A small toothed belt runs on the left of a robot's wrist head and needs a lid. Datum: the bend axis on the head's side face, x forward, y down. The face is round, radius 62, about the axis, and runs on to a front edge at x = 113 with 18 mm corners, centred at y = ±25; straight flanks join them to the round. It has M5 threads, 11 mm deep, at (55, ±39), (92, ±28) and (-33, ±33). Pulleys with 42 mm rims turn at x = 0 and 79. A 32 mm tensioning roller sits 3 mm off its screw at (31, 27.4) and may be swung right round it. All of these stand up to 7 mm proud. A separate 84 mm cap goes outside, with four M3 screws on 74 mm about the axis. Fitters must measure the belt's upper run without taking the lid off. Stay within 15 mm of the face. IP65; the head brushes past people and parts. 300 a year.

The lid carries no drive load; it has to seal, clear the moving parts and be safe to touch. It is milled from 6061-T6 plate, 13 mm thick, to the head's own outline, so there is no ledge. The outer edge is rounded to 10 mm.

An 8.5 mm deep pocket leaves 1.5 mm over the pulleys and a 4.5 mm roof. Its ends have a radius of 22.5 mm, 1.5 mm clear of the rims. The roller sweeps 16 + 3 = 19 mm about its screw, so a round pocket of 41 mm is centred there. The rest stays solid and gives a broad flat face for sealant.

Six M5 screws sit in counterbores on 7 mm of metal, with their heads below the surface. Four M3 threads take the cap. Over the belt's upper run, at (58, -17), an M10 threaded hole serves as a window for the tension gauge and is plugged in use.

CAD program (build123d, mm):

```python
"""Belt cover."""

import math
from collections import namedtuple
from build123d import *

AHEAD = (1, 0, 0)
BACK = (-1, 0, 0)
LEFT = (0, 1, 0)
UP = (0, 0, 1)
DOWN = (0, 0, -1)
PITCH = {3: 0.5, 4: 0.7, 5: 0.8, 6: 1, 8: 1.25, 10: 1.5, 12: 1.75, 16: 2, 20: 2.5, 40: 1.5}
CLEAR = {3: 3.4, 4: 4.5, 5: 5.5, 6: 6.6, 8: 9, 10: 11, 12: 13.5, 20: 22}
DRILL_POINT = 140
WRIST_DOWEL = (4, 12)
COVER_DOWEL = (4, 12)
DOWEL_DEPTH = 6.5
Holes = namedtuple("Holes", "name how d depth way spots blind head", defaults=(False, None))


def facing(way, origin=(0, 0, 0)):
    """The plane through origin that looks along way."""
    return Plane(origin, x_dir=LEFT if way in (AHEAD, BACK) else None if way[0] else AHEAD, z_dir=way)


def polar(r, angle):
    return r * math.cos(math.radians(angle)), r * math.sin(math.radians(angle))


def around(plane, d, angles):
    """Points on a pitch circle d of the plane."""
    return [plane.from_local_coords(polar(d / 2, a)) for a in angles]


def spaced(count, first=0):
    return [first + 360 * k / count for k in range(count)]


def wrist_dowel(way, spot, through=0):
    """The reamed hole by which a joint of the wrist is clocked."""
    return Holes("dowel", "ream", WRIST_DOWEL[0], through or DOWEL_DEPTH, way, [Vector(spot)], not through)


GAUGE_D = 6
Wave = namedtuple("Wave", "flange_d flange_t pilot_d body_d body_h out_d out_h case_pcd out_pcd out_count cam_r dowel")
BEND_GEAR = Wave(110, 12, 64, 88, 23.5, 66, 27, 98, 52, 8, 39.5, polar(26, 0))
WAVE_ANGLES = spaced(8, 22.5)
NECK_HALF = 30
CROSS_X = 79
HEAD_R = 62
HEAD_X = 113
HEAD_CORNER_R = 18
HEAD_CORNER_Z = 25
CHEEK_OUT = 50
COVER_OUT = 63
COVER_EDGE_R = 10
BELT_POCKET_R = 22.5
BELT_POCKET_Y = (41.5, 58.5)
DRIVE_POCKET_D = 90
IDLER_SCREW = (31, 27.4)
IDLER_POCKET_D = 41
COVER_SCREWS, COVER_REAR_SCREWS, COVER_PINS = [(x, s * z) for x, z in ((55, 39), (92, 28)) for s in (-1, 1)], [(-33, 33), (-33, -33)], [(74, 35), (74, -35)]
CAP_PCD, CAP_ANGLES = 74, spaced(4)
COVER_T = COVER_OUT - CHEEK_OUT  # the covers lie on z = 0
CAP_TAPS = around(Plane.XY.offset(COVER_T), CAP_PCD, CAP_ANGLES)
BELT_COVER_HOLES = [
    Holes("fork screws", "drill", CLEAR[5], 7, UP, [Vector(x, z, 7) for x, z in COVER_SCREWS + COVER_REAR_SCREWS], head=(10, 6)),
    Holes("cap screws", "tap", 3, COVER_T, UP, CAP_TAPS),
    Holes("belt window", "tap", 10, COVER_OUT - BELT_POCKET_Y[1], UP, [Vector(58, -17, COVER_T)]),
]
DRIVE_POCKET_H, DRIVE_PILOT_H = NECK_HALF + BEND_GEAR.body_h + 0.5 - CHEEK_OUT, NECK_HALF + BEND_GEAR.out_h - CHEEK_OUT
A5_GAUGE_X = -BEND_GEAR.case_pcd / 2
DRIVE_COVER_HOLES = [
    Holes("fork screws", "drill", CLEAR[5], 7, UP, [Vector(x, z, 7) for x, z in COVER_SCREWS], head=(10, 6)),
    Holes("cap screws", "tap", 3, COVER_T - DRIVE_POCKET_H, UP, CAP_TAPS),
    Holes("output screws", "drill", CLEAR[5], 6, UP, around(Plane.XY.offset(COVER_T), BEND_GEAR.out_pcd, WAVE_ANGLES)),
    Holes("dowels", "ream", COVER_DOWEL[0], DOWEL_DEPTH, DOWN, [Vector(x, z, 0) for x, z in COVER_PINS], True),
    wrist_dowel(UP, (*BEND_GEAR.dowel, COVER_T), COVER_T - DRIVE_PILOT_H),
    Holes("gauge", "ream", GAUGE_D, COVER_T - 1, UP, [Vector(A5_GAUGE_X, 0, COVER_T - 1)], head=(13, 1)),
]


def outline(points):
    """A face in XY through the points; a third number chamfers that corner, or rounds it if negative."""
    corners = []
    for before, here, after in zip([points[-1], *points], points, [*points[1:], points[0]]):
        p = Vector(here[:2])
        a, b = (Vector(before[:2]) - p).normalized(), (Vector(after[:2]) - p).normalized()
        size, half = here[2] if len(here) > 2 else 0, math.radians(a.get_angle(b)) / 2
        back = size if size >= 0 else -size / math.tan(half)
        crown = p + (a + b).normalized() * (size - size / math.sin(half)) if size < 0 else None
        corners.append((p + a * back, crown, p + b * back))
    edges = []
    for (start, crown, end), (following, _, _) in zip(corners, [*corners[1:], corners[0]]):
        if (end - start).length > 1e-6:
            edges.append(Edge.make_line(start, end) if crown is None else Edge.make_three_point_arc(start, crown, end))
        edges.append(Edge.make_line(end, following))
    return Face(Wire(edges))


def turned(profile, at=Plane.XY):
    """The solid of a (radius, height) outline about the plane's normal."""
    side = Plane(at.origin, x_dir=at.x_dir, z_dir=-at.y_dir)
    return Solid.revolve(side * outline(profile), 360, Axis(at.origin, at.z_dir))


def rod(at, d, start, end):
    return Solid.make_cylinder(d / 2, abs(end - start), at.offset(min(start, end)))


def cut(*solids):
    for solid in solids:
        add(solid, mode=Mode.SUBTRACT)


def bore(at, d, depth, lead_in=0.5):
    """A seat that goes into the plane, with its lead-in."""
    return turned([(0, 1), (d / 2 + lead_in, 1), (d / 2 + lead_in, 0), (d / 2, -lead_in), (d / 2, -depth), (0, -depth)], at)


def pilot_drill(holes):
    """Diameter and full depth of the drill that goes first."""
    if holes.how == "tap":
        return holes.d - PITCH[holes.d], holes.depth + 3 * PITCH[holes.d] * holes.blind
    return (holes.d - 0.2, holes.depth + 0.6 * holes.blind) if holes.how == "ream" else (holes.d, holes.depth)


def drill(table):
    """Cuts a table of holes into the piece that is being built."""
    for holes in table:
        d, depth = pilot_drill(holes)
        mouth = [(0, holes.head[1]), (holes.head[0] / 2, holes.head[1]), (holes.head[0] / 2, 0)] if holes.head else [(0, 0)]
        step = [(d / 2, -holes.depth), (d / 2, -depth)] if depth > holes.depth else []
        point = d / 2 / math.tan(math.radians(DRILL_POINT / 2)) * holes.blind
        profile = [*mouth, (holes.d / 2, 0), (holes.d / 2, -holes.depth), *step, (0, -depth - point)]
        add([turned(profile, facing(holes.way, spot)) for spot in holes.spots], mode=Mode.SUBTRACT)


def hull(circles):
    """The outline that a band takes round circles (x, y, r), given anticlockwise; one of negative radius presses on it from outside."""
    runs = []
    for (x0, y0, r0), (x1, y1, r1) in zip(circles, [*circles[1:], circles[0]]):
        angle = math.degrees(math.atan2(y1 - y0, x1 - x0) - math.acos((r0 - r1) / math.hypot(x1 - x0, y1 - y0)))
        runs.append((angle, Vector(x0, y0) + polar(r0, angle), Vector(x1, y1) + polar(r1, angle)))
    edges = []
    for (x, y, r), (came, _, start), (goes, end, following) in zip(circles, [runs[-1], *runs], runs):
        edges += [Edge.make_three_point_arc(start, Vector(x, y) + polar(r, came + (goes - came) % math.copysign(360, r) / 2), end), Edge.make_line(end, following)]
    return Face(Wire(edges))


def head_outline(front=HEAD_X):
    x = front - HEAD_CORNER_R
    return hull([(0, 0, HEAD_R), (x, -HEAD_CORNER_Z, HEAD_CORNER_R), (x, HEAD_CORNER_Z, HEAD_CORNER_R)])


def belt_pocket():
    return hull([(0, 0, BELT_POCKET_R), (CROSS_X, 0, BELT_POCKET_R)])


belt = True

with BuildPart() as cover:
    extrude(head_outline(), COVER_T, UP)
    fillet(cover.edges().group_by(Axis.Z)[-1], COVER_EDGE_R)
    if belt:
        extrude(belt_pocket(), BELT_POCKET_Y[1] - CHEEK_OUT, UP, mode=Mode.SUBTRACT)
        cut(rod(Plane(IDLER_SCREW), IDLER_POCKET_D, 0, BELT_POCKET_Y[1] - CHEEK_OUT))
    else:
        cut(rod(Plane.XY, DRIVE_POCKET_D, 0, DRIVE_POCKET_H), bore(facing(DOWN, (0, 0, DRIVE_POCKET_H)), BEND_GEAR.out_d, DRIVE_PILOT_H - DRIVE_POCKET_H, 0.3))
    drill(BELT_COVER_HOLES if belt else DRIVE_COVER_HOLES)

result = cover.part
```
